A robot's head doesn't move, so its neck is just a rigid post between a chest plate and a sheet-steel head bracket 44 mm above it. Both have clearance holes for four M4 screws on a 33 mm circle, at 30°, 150°, 210° and 330°. The chest plate is 5 mm thick and takes its screws from below; the bracket is 2.5 mm thick and takes them from above. A camera cable with a plug up to 18 mm across must pass through the middle. The shells around the post leave a round opening of 45 mm. Head, camera and hat weigh 1 kg at most, centred 50 mm above the post, and a caught fall jolts them with five times their weight. One per robot, 100 a year.

Strength hardly matters here: 49 N at 94 mm above the foot is 4.6 N m, which puts some 60 N on the worst screw. What the post needs is room for a plug in the middle and enough wall for threads around it.

A turned tube gives both. The 22 mm bore passes the 18 mm plug, and the 44 mm outside leaves 0.5 mm to the shells. The wall is then 11 mm, with the 33 mm screw circle in its middle, so each M4 thread has 3.5 mm of metal on either side.

The threads are 10 mm deep from each end. In a length of 44 mm the two sets don't meet, so they can share the same angles. The bore's edges have 1 mm chamfers, so they don't cut the cable.

I choose 6061 bar because it is cheap and turns well, and nothing here calls for a harder alloy. The ends are drilled and tapped on the mill, then the part is anodised.

The model, in CadQuery:

```python
"""Neck. Z counts from the robot's hip centres, so the post's foot, on the chest plate, lies at Z = 430."""

import math
import cadquery as cq

PITCH = {2: 0.4, 2.5: 0.45, 3: 0.5, 4: 0.7, 5: 0.8, 6: 1.0, 8: 1.25, 10: 1.5, 12: 1.75}
LEAD_IN = 0.5
SIDE_TOP = 425
TOP_T = 5
NECK_D, NECK_BORE, NECK_PCD, NECK_TOP = 44, 22, 33, 474
NECK_SCREWS = (30, 150, 210, 330)


def bolt_circle(pcd, angles):
    """Points on a circle."""
    return [(pcd / 2 * math.cos(math.radians(angle)), pcd / 2 * math.sin(math.radians(angle))) for angle in angles]


def drilled(body, places, d, depth, z, rear=False):
    face = cq.Workplane("XY", origin=(0, 0, z))
    return body.copyWorkplane(face).pushPoints(places).circle(d / 2).cutBlind(depth if rear else -depth)


def tapped(body, places, m, depth, z, rear=False, run_out=3):
    """Blind threads, drilled a few pitches deeper."""
    body = drilled(body, places, m, depth, z, rear)
    return drilled(body, places, m - PITCH[m], depth + run_out * PITCH[m], z, rear)


FRAME_TOP = SIDE_TOP + TOP_T

neck = (
    cq.Workplane("XY", origin=(0, 0, FRAME_TOP))
    .circle(NECK_D / 2)
    .circle(NECK_BORE / 2)
    .extrude(NECK_TOP - FRAME_TOP)
    .edges("%CIRCLE")
    .edges(cq.selectors.RadiusNthSelector(0))
    .chamfer(1)
    .edges("%CIRCLE")
    .edges(cq.selectors.RadiusNthSelector(-1))
    .chamfer(LEAD_IN)
)
screws = bolt_circle(NECK_PCD, NECK_SCREWS)
neck = tapped(neck, screws, 4, 10, NECK_TOP)
neck = tapped(neck, screws, 4, 10, FRAME_TOP, rear=True)

result = neck
```
